Between a hub reducer and a press-on tyre, a heavy vehicle's drive wheel needs a rim that carries 25 kN and passes on up to 1,050 N m. With the tyre's middle plane as datum, the tyre's steel band is 120 mm wide on a 216 mm seat and 226 mm outside; the reducer's 150 mm barrel runs right through the wheel, and its flange, 194 mm in diameter with eight M10 threads on a 176 mm circle, offers its face 22 mm towards the motor. The motor's bracket begins 74 mm from the datum on that side, the screws can only come from the other, and 120 rims are made a year.

Tyre seat, bore and flange face must run true to each other, so the rim is turned, from C45 tube, since the reducer's barrel takes up the middle anyway.

The seat is 216 mm in diameter and 120 long. On the motor's side a lip of 224 mm, 4 mm thick, stops the tyre as it is pressed on, and stays below the band's outside. The rim ends 64 mm from the middle, which leaves 10 to the bracket. A 196 mm counterbore takes in the reducer's flange, and the 150 mm bore centres the rim on the barrel.

Eight holes of 11 mm run in from the open side, counterbored 18 mm wide and 24 deep, so M10 heads lie sunk and 58 mm of steel is clamped. At 40 kN a screw, friction holds 8 × 40 × 0.12 × 0.088 = 3.4 kN m, three times the peak. The rim is blackened.

The model, in CadQuery:

```python
"""Wheel rim."""

import cadquery as cq

WHEEL_W = 120
RIM_D = 216
BAND_D, RIM_LIP = 226, 4  # the tyre's steel band, and the shoulder that it is pressed up to
HUB_D = 150
HUB_FLANGE = 22
RIM_PCD = 176
HUB_SCREWS = 8
CLEAR = {3: 3.4, 4: 4.5, 5: 5.5, 6: 6.6, 8: 9, 10: 11, 12: 13.5, 16: 17.5, 20: 22}
RIM = [(HUB_D, -WHEEL_W / 2, 1), (RIM_D, -WHEEL_W / 2, 1), (RIM_D, WHEEL_W / 2), (BAND_D - 2, WHEEL_W / 2, 0.5), (BAND_D - 2, WHEEL_W / 2 + RIM_LIP, 0.5),
       (196, WHEEL_W / 2 + RIM_LIP, 1), (196, HUB_FLANGE), (HUB_D, HUB_FLANGE, 1)]
RIM_SINK, RIM_SINK_D = 24, 18


def outline(profile):
    """A turned outline as (radius, z), with its chamfers broken."""
    points, corners = [], [cq.Vector(p[0] / 2, p[1]) for p in profile]
    for k, (corner, given) in enumerate(zip(corners, profile)):
        sides = (corners[k - 1], corners[(k + 1) % len(corners)])
        points += [corner + (side - corner).normalized() * given[2] for side in sides] if len(given) > 2 else [corner]
    return [(p.x, p.y) for p in points]


rim = (
    cq.Workplane("XZ")
    .polyline(outline(RIM))
    .close()
    .revolve(360, (0, 0, 0), (0, 1, 0))
    .faces("<Z")
    .workplane(origin=(0, 0, -WHEEL_W / 2))
    # A bolt circle whose holes straddle the axes.
    .polarArray(RIM_PCD / 2, 180 / HUB_SCREWS, 360, HUB_SCREWS)
    .cboreHole(CLEAR[10], RIM_SINK_D, RIM_SINK, WHEEL_W / 2 + HUB_FLANGE)
)

result = rim
```
